The tail of a quadcopter needs one part that carries the video antenna's socket and holds the receiver's aerial clear of the frame.

It fits between two plates 27 mm apart, on two round posts that are 6 mm across, knurled, and 20 mm apart centre to centre. Take the middle between the posts, on the lower plate, as datum.
- It goes on from above before the upper plate, with no screws, and must not rattle.
- SMA socket: 1/4-36 thread, 8 mm hexagon, pointing aft, 18 mm up.
- Receiver lead: under 3 mm thick, passing aft 8 mm up.
- The aerial's two ends are held left and right, at least 20 mm behind the posts.

We need 2,000 a year and would rather not pay for a mould.

Holes along three directions (upright, aft and sideways) would need a mould with slides, so the part is printed, in PETG. It stands upright, and its prongs start on the bed.

Two sleeves, 9.5 mm outside, slip over the posts. Their bores are 5.95 mm, just under the post, and each sleeve is slit 1 mm wide at the front. The slit lets a fairly stiff plastic spring open and grip the knurl. The part is 27 mm tall, so the plates hold it up and down.

A wall joins the sleeves. Around the 6.5 mm socket hole it is cut back to a flat seat, 9.6 mm across, which takes the 8 mm hexagon and leaves 3 mm of wall. A 3 mm hole below passes the receiver lead.

Two prongs, 5 mm thick and splayed by 3°, reach 32 mm aft. Each has two holes for the aerial, 21.5 and 28 mm behind the posts.

CAD program (FreeCAD, mm):

```python
"""Antenna mount."""

import math
import FreeCAD as App
import Part
from FreeCAD import Vector

GAP = 27
END_POST = (10, 127)
LEAD_IN = 0.5
STANDOFF_D = 6
ANT_SLEEVE_D, ANT_H = 9.5, GAP
ANT_BORE, ANT_SLIT = STANDOFF_D - 0.05, 1  # each sleeve is slit in front and springs open on the knurl of its standoff
ANT_WALL_FRONT, ANT_WALL_BACK, ANT_COVE_Y, ANT_COVE_W, ANT_COVE_R = -3, 4, -0.5, 11, 4.5
SMA_HOLE, SMA_Z, COAX_HOLE, COAX_Z = 6.5, 18, 3, 8  # 1/4-36 SMA socket and receiver lead
SMA_SEAT_D, SMA_WALL = 9.6, 3  # a flat seat for the socket's 8 mm hexagon
PRONG_T, PRONG_X, PRONG_SPLAY = 5, 10.5, 3
PRONG = [(0, 0, 0), (32, 0, 0), (32, 5, 1.5), (30, 8.5, 1.5), (22, 10.5, 1.5), (18, 10.5, 1.5), (15, 5, 1.5), (0, 5, 0)]  # along, up, radius
PRONG_HOLES = ((21.5, 5.5, 4.5), (28, 4.5, 3))  # along, up, diameter


def outline(corners):
    """A face through corners (x, y, radius), each rounded by its radius."""
    points = [Vector(x, y, 0) for x, y, _ in corners]
    arcs, ends = [], []
    for k, (_, _, radius) in enumerate(corners):
        here = points[k]
        back = (points[k - 1] - here).normalize()
        on = (points[(k + 1) % len(points)] - here).normalize()
        half = back.getAngle(on) / 2
        run = radius / math.tan(half)
        ends.append((here + back * run, here + on * run))
        if radius:
            crest = here + (back + on).normalize() * (radius / math.sin(half) - radius)
            arcs.append(Part.Arc(ends[k][0], crest, ends[k][1]).toShape())
        else:
            arcs.append(None)
    edges = []
    for k, arc in enumerate(arcs):
        if arc:
            edges.append(arc)
        edges.append(Part.LineSegment(ends[k][1], ends[(k + 1) % len(ends)][0]).toShape())
    return Part.Face(Part.Wire(edges))


x = END_POST[0]
mount = Part.makeBox(2 * x, ANT_WALL_BACK - ANT_WALL_FRONT, ANT_H, Vector(-x, ANT_WALL_FRONT, 0))
mount = mount.multiFuse([Part.makeCylinder(ANT_SLEEVE_D / 2, ANT_H, Vector(px, 0, 0)) for px in (-x, x)])
cove = outline([
    (ANT_COVE_W / 2, -ANT_SLEEVE_D, 0),
    (ANT_COVE_W / 2, ANT_COVE_Y, ANT_COVE_R),
    (-ANT_COVE_W / 2, ANT_COVE_Y, ANT_COVE_R),
    (-ANT_COVE_W / 2, -ANT_SLEEVE_D, 0),
])
mount = mount.cut(cove.extrude(Vector(0, 0, ANT_H))).removeSplitter()

prong = outline(PRONG).extrude(Vector(0, 0, PRONG_T))
for along, up, d in PRONG_HOLES:
    prong = prong.cut(Part.makeCylinder(d / 2, PRONG_T + 2, Vector(along, up, -1)))
upright = App.Rotation(Vector(1, 1, 1), 120)  # along to y, up to z
prongs = []
for side in (-1, 1):
    turn = App.Rotation(Vector(0, 0, 1), -side * PRONG_SPLAY) * upright
    middle = App.Placement(Vector(0, 0, -PRONG_T / 2), App.Rotation())
    place = App.Placement(Vector(side * PRONG_X, 0, 0), turn) * middle
    prongs.append(prong.transformed(place.toMatrix()))
mount = mount.multiFuse(prongs).removeSplitter()

for px in (-x, x):
    mount = mount.cut(Part.makeCylinder(ANT_BORE / 2, ANT_H + 2, Vector(px, 0, -1)))
    lead_in = Part.makeCone(ANT_BORE / 2 + LEAD_IN, ANT_BORE / 2, LEAD_IN, Vector(px, 0, 0))
    lead_in.rotate(Vector(px, 0, 0), Vector(0, 0, 1), -90)  # seam in the slit
    mount = mount.cut(lead_in)
    mount = mount.cut(Part.makeBox(ANT_SLIT, ANT_SLEEVE_D, ANT_H, Vector(px - ANT_SLIT / 2, -ANT_SLEEVE_D, 0)))

for d, z in ((SMA_HOLE, SMA_Z), (COAX_HOLE, COAX_Z)):
    mount = mount.cut(Part.makeCylinder(d / 2, 2 * ANT_SLEEVE_D, Vector(0, -ANT_SLEEVE_D, z), Vector(0, 1, 0)))
mount = mount.cut(Part.makeCylinder(SMA_SEAT_D / 2, ANT_SLEEVE_D, Vector(0, ANT_WALL_BACK - SMA_WALL, SMA_Z), Vector(0, -1, 0)))

result = mount.removeSplitter()
Part.show(result)
```
